- Backbone of a wind ornament's turning head.
- Datum: pivot axis at the part's underside; x runs rearward, z up.
- A plastic bushing, 12.1 mm across and 15 mm long, is pressed in from below. A 2.5 mm pivot tip passes on up through the part.
- Front post: 38 mm wide, its back face at x = -73, with screw holes at y = ±9.5, z = 8.5 for 3 × 35 screws through 17 mm of wood.
- Rear post: 17 × 38 mm, standing on top at x = 54, with pilot holes at y = ±7.5 for 3 × 35 screws.
- Tail: an upright disc, 128 mm across and 3 mm thick, centred at x = 211, z = -17.5. It has a 4 mm hole at x = 164, z = 8.5.
- The head weighs 4 N; wind on the rotor adds 1.2 N at z = 102.
- Damp air. 200 a year.

The loads are tiny, so the joints set the section. I use planed pine, 38 × 17 mm and 255 mm long. Its width matches the posts, and 17 mm of depth leaves 2 mm of wood above the 15 mm bushing hole. A 3.3 mm hole carries on through for the pivot tip.

At the rear a 3.4 mm slot takes the tail, with a cheek of 17.3 mm on each side. It starts at x = 149, because the disc's edge meets the underside at 149.4, and it runs out of the end so that a saw can cut it. A 1.9 mm pilot crosses both cheeks in line with the tail's hole, for a nail.

The front end has two 2 mm pilots, 19 mm deep. The rear post's screws come up through countersunk 3.2 mm holes. All are drilled in a jig.

The part in CadQuery (millimetres):

```python
"""Beam."""

import cadquery as cq

TIP_HOLE = 3.3
LINER_D = 12
LINER_L = 15
STRIP_W, STRIP_T, EASE = 38, 17, 1  # one planed strip gives beam and posts
BEAM_FRONT = -73
BEAM_REAR = 182
REAR_POST_X = 54
FRONT_SCREW_Y = (-9.5, 9.5)  # into the beam's end
REAR_SCREW_Y = (-7.5, 7.5)  # from below
POST_SCREW, SMALL_SCREW, TAB_SCREW = (3, 35), (2.5, 25), (2.2, 13)  # diameter, length
PILOT = {POST_SCREW: 2, SMALL_SCREW: 1.6, TAB_SCREW: 1.4}
SCREW_PLAY, PILOT_RUN = 0.2, 1  # clearance over a screw, pilot past its tip
TAIL_SLOT_X, TAIL_SLOT_W = 149, 3.4  # the tail is glued to one cheek of the slot
TAIL_NAIL_X = 164
TAIL_PILOT = 1.9


def screw_seat(screw, depth):
    """Size of a wood screw's countersunk clearance hole."""
    return dict(diameter=screw[0] + SCREW_PLAY, cskDiameter=2 * screw[0], cskAngle=90, depth=depth)


def pilot(screw, grip):
    """Size of the pilot hole for a wood screw that has passed through grip."""
    return dict(diameter=PILOT[screw], depth=screw[1] - grip + PILOT_RUN)


tail_slot = cq.Workplane("XY", origin=(TAIL_SLOT_X, 0, 0)).box(
    BEAM_REAR - TAIL_SLOT_X, TAIL_SLOT_W, STRIP_T, centered=(False, True, False)
)

beam = (
    cq.Workplane("XY", origin=(BEAM_FRONT, 0, 0))
    .box(BEAM_REAR - BEAM_FRONT, STRIP_W, STRIP_T, centered=(False, True, False))
    .edges("|X")
    .fillet(EASE)
    .cut(tail_slot)
    .faces("<Z")
    .workplane(origin=(0, 0, 0))
    .hole(TIP_HOLE)
    .faces("<Z")
    .workplane(origin=(0, 0, 0))
    .hole(LINER_D, LINER_L)
    .faces(">Y")
    .workplane(origin=(TAIL_NAIL_X, 0, STRIP_T / 2))
    .hole(TAIL_PILOT)
    .faces("<X")
    .workplane(origin=(BEAM_FRONT, 0, STRIP_T / 2))
    .pushPoints([(y, 0) for y in FRONT_SCREW_Y])
    .hole(**pilot(POST_SCREW, STRIP_T))
    .faces("<Z")
    .workplane(origin=(REAR_POST_X, 0, 0))
    .pushPoints([(0, y) for y in REAR_SCREW_Y])
    .cskHole(**screw_seat(POST_SCREW, STRIP_T))
)

result = beam
```
